Two equal upright plates, inner faces 30 mm apart, are the backbone of a tank-cleaning crawler. Tracks start 32.5 mm from the centre plane. Datum: midway between the two motor shafts, at their height; x rearward, z up.

- Cross ribs, 20 thick, z -45 to 55, pass through at x ±137; 20 mm roller axles at x ±90, z -42. All are welded in.
- Motors pass through at x ±270, z 0. A cutter later needs a round-ended way there, 134 long and 100 high. Welding draws the rear seat forward.
- Hose nuts at x -188 to -169, z ±18, need a spanner.
- Oil lines cross the plates from x 320 to 440, within 50 of z 0.
- A bulkhead is welded on at x 440, z -70 to 66, and a tow plate under z -70 from x 110.
- M8 bolts: x -344, z 45 and -22; x ±344, z 80. The upper ones hold the suction pipe's saddles, 20 thick, which stand on the plate's top edge at z 90.

Recovery pulls 2450 N at x 470, up to 30° upward. Sixty a year.

Every neighbour passes through this plate, lies on its face or meets its edge, so it is a flat laser cutting in 8 mm 304, which welds well and stands the sludge. At 8 mm its outer face is 9.5 mm from the track, enough for M8 heads.

Rib slots and axle holes have 0.3 mm of play, so the parts locate each other for welding. Both motor ways are 102 high, 1 mm clear of the cutter above and below. The front one is closed and runs back to x -157, which opens the hose nuts to a spanner. The rear one starts at x 201, 2 mm clear of the seat because welding pulls it that way, and stays open to the rear for the oil lines.

That leaves a fork. Its upper chord is 39 deep and its lower one 19, tapering to 13 and 10 at the bulkhead, which closes the frame again. Ears rise to z 90 round the upper bolts. A 200 × 64 window lies between the ribs.

The model, in OpenSCAD:

```openscad
// Spine plate, lying flat: x runs rearward, y upward from the motor shafts' height, and z through the thickness.

$fn = 192;

WHEEL_R = 75;
SPINE_T = 8;
SPINE_END = 354;
SPINE_HALF = 70;
EAR_TOP = 90;
EAR_L = 24;
RAMP_L = 36;
NOSE_LOW = -46;
CHORD_X = 157;
// where the chords under and over the rear motor end, both welded to the bulkhead
TAIL_TOP = -60;
TIE_TOP = 64;
// the cutter of the motors' seats works through these ways, 1 clear
MOTOR_WAY_FROM = 157;
MOTOR_WAY_TO = 338;
MOTOR_WAY_HALF = 51;
MOTOR_WAY_R = 15;
REAR_WAY_FROM = 201;  // 2 clear, as welding draws the motor plate toward this end; this way runs on to the bulkhead, for the oil lines
HOSE_WAY = [200, 64, 14];  // length, height, rise
RIB_X = 137;
RIB_T = 20;
RIB_HALF = 45;
RIB_PAD = 10;
RIB_TOP = RIB_HALF + RIB_PAD;
SLOT_PLAY = 0.3;
POST_T = 20;
POST_BOLT_Z = 45;
POST_LOW_BOLT_Z = -22;
POST_X = SPINE_END - POST_T / 2;
SADDLE_BOLT_Z = 80;
BULKHEAD_X = 440;
ROLLER_X = 90;
ROLLER_R = 33;
ROLLER_Z = ROLLER_R - WHEEL_R;
PIN_D = 20;
CLEAR_8 = 9;
CORNER_R = 2;

POST_BOLTS = [[-POST_X, POST_BOLT_Z], [-POST_X, POST_LOW_BOLT_Z]];
SADDLE_BOLTS = [[-POST_X, SADDLE_BOLT_Z], [POST_X, SADDLE_BOLT_Z]];

end = SPINE_END;
half = SPINE_HALF;
way = MOTOR_WAY_HALF;
crotch = REAR_WAY_FROM + way;  // the rear way starts no sooner than the motor's seat needs, which keeps the chords short

// corners of the outline: x, y, fillet radius
outline = [
    [BULKHEAD_X, -half, CORNER_R],
    [BULKHEAD_X, TAIL_TOP, CORNER_R],
    [end, -way, 0],
    [crotch, -way, 0],
    [crotch, way, 0],
    [BULKHEAD_X, way, CORNER_R],
    [BULKHEAD_X, TIE_TOP, CORNER_R],
    [end, EAR_TOP, CORNER_R],
    [CHORD_X, EAR_TOP, CORNER_R],
    [CHORD_X - RAMP_L, half, CORNER_R],
    [EAR_L + RAMP_L - end, half, CORNER_R],
    [EAR_L - end, EAR_TOP, CORNER_R],
    [-end, EAR_TOP, CORNER_R],
    [-end, NOSE_LOW, CORNER_R],
    [RAMP_L - end, -half, CORNER_R]
];

function xy(p) = [p[0], p[1]];
function unit(v) = v / norm(v);

// points of the arc that rounds corner p between its neighbours a and b
function corner(a, p, b, r) =
    r == 0 ? [p] :
    let (
        u = unit(a - p),
        v = unit(b - p),
        h = acos(u * v) / 2,
        c = p + unit(u + v) * r / sin(h),
        t = p + u * r / tan(h) - c,
        from = atan2(t[1], t[0]),
        turn = (cross(-u, v) > 0 ? 1 : -1) * (180 - 2 * h),
        n = ceil($fn * abs(turn) / 360)
    )
    [for (i = [0:n]) c + r * [cos(from + turn * i / n), sin(from + turn * i / n)]];

module rounded_polygon(pts) {
    n = len(pts);
    polygon([
        for (i = [0:n - 1])
            each corner(xy(pts[(i + n - 1) % n]), xy(pts[i]), xy(pts[(i + 1) % n]), pts[i][2])
    ]);
}

module slot(length, height) {
    hull()
        for (s = [-1, 1])
            translate([s * (length - height) / 2, 0])
                circle(d = height);
}

// the front motor passes through here
module front_way() {
    hull() {
        translate([-MOTOR_WAY_TO + way, 0])
            circle(way);
        for (s = [-1, 1])
            translate([-MOTOR_WAY_FROM - MOTOR_WAY_R, s * (way - MOTOR_WAY_R)])
                circle(MOTOR_WAY_R);
    }
}

module flat() {
    difference() {
        rounded_polygon(outline);
        translate([crotch, 0])
            circle(way);
        front_way();
        translate([0, HOSE_WAY[2]])
            slot(HOSE_WAY[0], HOSE_WAY[1]);
        for (x = [-RIB_X, RIB_X])
            translate([x, RIB_PAD / 2])
                square([RIB_T + SLOT_PLAY, RIB_HALF + RIB_TOP + SLOT_PLAY], center = true);
        for (x = [-ROLLER_X, ROLLER_X])
            translate([x, ROLLER_Z])
                circle(d = PIN_D + SLOT_PLAY);
        for (p = concat(POST_BOLTS, SADDLE_BOLTS))
            translate(p)
                circle(d = CLEAR_8);
    }
}

linear_extrude(height = SPINE_T)
    flat();
```
